Shallow drawer for keys and shoe polish; this is its left wall. Datum: y = 0 at the rear face of the drawer front, z = 0 at that front's lower edge, x = 0 at the wall's outer face.

- The front is 18 thick. Nothing may show on its outside, and it must come off with a screwdriver.
- The drawer's back board is 15 thick, centred on y = 342.
- A 4 mm bottom panel has its underside at z = 29 and is held along its edges.
- A ball runner lies on the outer face, centred on z = 89, with 3.5 x 13 screws at y 49, 161 and 289 through 1.2 mm steel. It needs the outer face flat and clear.
- Free room: y up to 364, z from 5 to 175.
- Contents weigh up to 5 kg. Hands touch the upper edge.
- Two drawers a cabinet: 4,000 a year.

Since the runner takes the outer face, only flush screw heads may lie there. I choose 15 mm faced MDF, 360 long and 140 high, from z = 19 to 159.

The front is held by two cams, 35 mm from the lower and upper edges. Their 15 mm bores open inward, 34 mm from the front end, and are 12 deep, so 3 mm of board remains outside. The bolts sit blind in the front, and nothing shows.

At the rear, two countersunk holes take screws into the back board's end. They lie 35 mm above and below the runner's centre line, outside a 35 mm high runner.

The bottom slides in a groove 4.6 wide and 6 deep, which leaves 9 mm of board behind it and 10 mm below. The runner's pilots go right through, so they can be drilled from the inner face on the router along with the groove and cam bores. A 1 mm ABS band covers the upper edge.

The part in FreeCAD (millimetres):

```python
"""Left drawer side.

x = 0 is the middle of its thickness, y = 0 the outside of the drawer front, z = 0 its own lower edge.
The brief's datum lies at x = -7.5, y = 18, z = -19 here.
"""

import FreeCAD as App
import Part
from FreeCAD import Vector

T = 18
BAND = 1  # thickness of the ABS edge band
GROOVE, PLAY = 6, 0.6  # depth of the grooves, and room in them for the board's tolerance
RUNNER_Y = 30
RUNNER_HOLES = (37, 149, 277)  # from the runner's front end, which lies at RUNNER_Y
BOX_T = 15
BOX_H = 140
BOX_L = 360
BOX_BACK_Y = 360
BOX_JOINT_Z = (35, BOX_H - 35)
BASE_T, BASE_Z = 4, 10
CAM_D, CAM_REACH, CAM_FOOT = 15, 34, 4.5  # cam connector 15/34; its foot lies below the bolt's axis
BOLT_HOLE_D = 8
SCREWS = {  # diameter, length, pilot, clearance
    "Drawer screw": (4, 40, 2.8, 4.5),
    "Runner screw": (3.5, 13, 2.5, 4),
}

X = Vector(1, 0, 0)
Y = Vector(0, 1, 0)

x = BOX_T / 2

side = Part.makeBox(BOX_T, BOX_L, BOX_H - BAND, Vector(-x, T, 0))
groove = Part.makeBox(GROOVE, BOX_L, BASE_T + PLAY, Vector(x - GROOVE, T, BASE_Z))
side = side.cut(groove)

for z in BOX_JOINT_Z:
    cam_hole = Part.makeCylinder(
        CAM_D / 2, BOX_T / 2 + CAM_FOOT, Vector(x, T + CAM_REACH, z), -X
    )
    side = side.cut(cam_hole)
    bolt_hole = Part.makeCylinder(
        BOLT_HOLE_D / 2, CAM_REACH - CAM_D / 4, Vector(0, T, z), Y
    )
    side = side.cut(bolt_hole)

d, _, _, clearance = SCREWS["Drawer screw"]
for z in BOX_JOINT_Z:
    start = Vector(-x, BOX_BACK_Y, z)
    side = side.cut(Part.makeCylinder(clearance / 2, BOX_T, start, X))
    side = side.cut(Part.makeCone(d, 0, d, start, X))  # 90 degree countersink

for y in RUNNER_HOLES:
    pilot_hole = Part.makeCylinder(
        SCREWS["Runner screw"][2] / 2, BOX_T, Vector(-x, RUNNER_Y + y, BOX_H / 2), X
    )
    side = side.cut(pilot_hole)

result = side
Part.show(result)
```
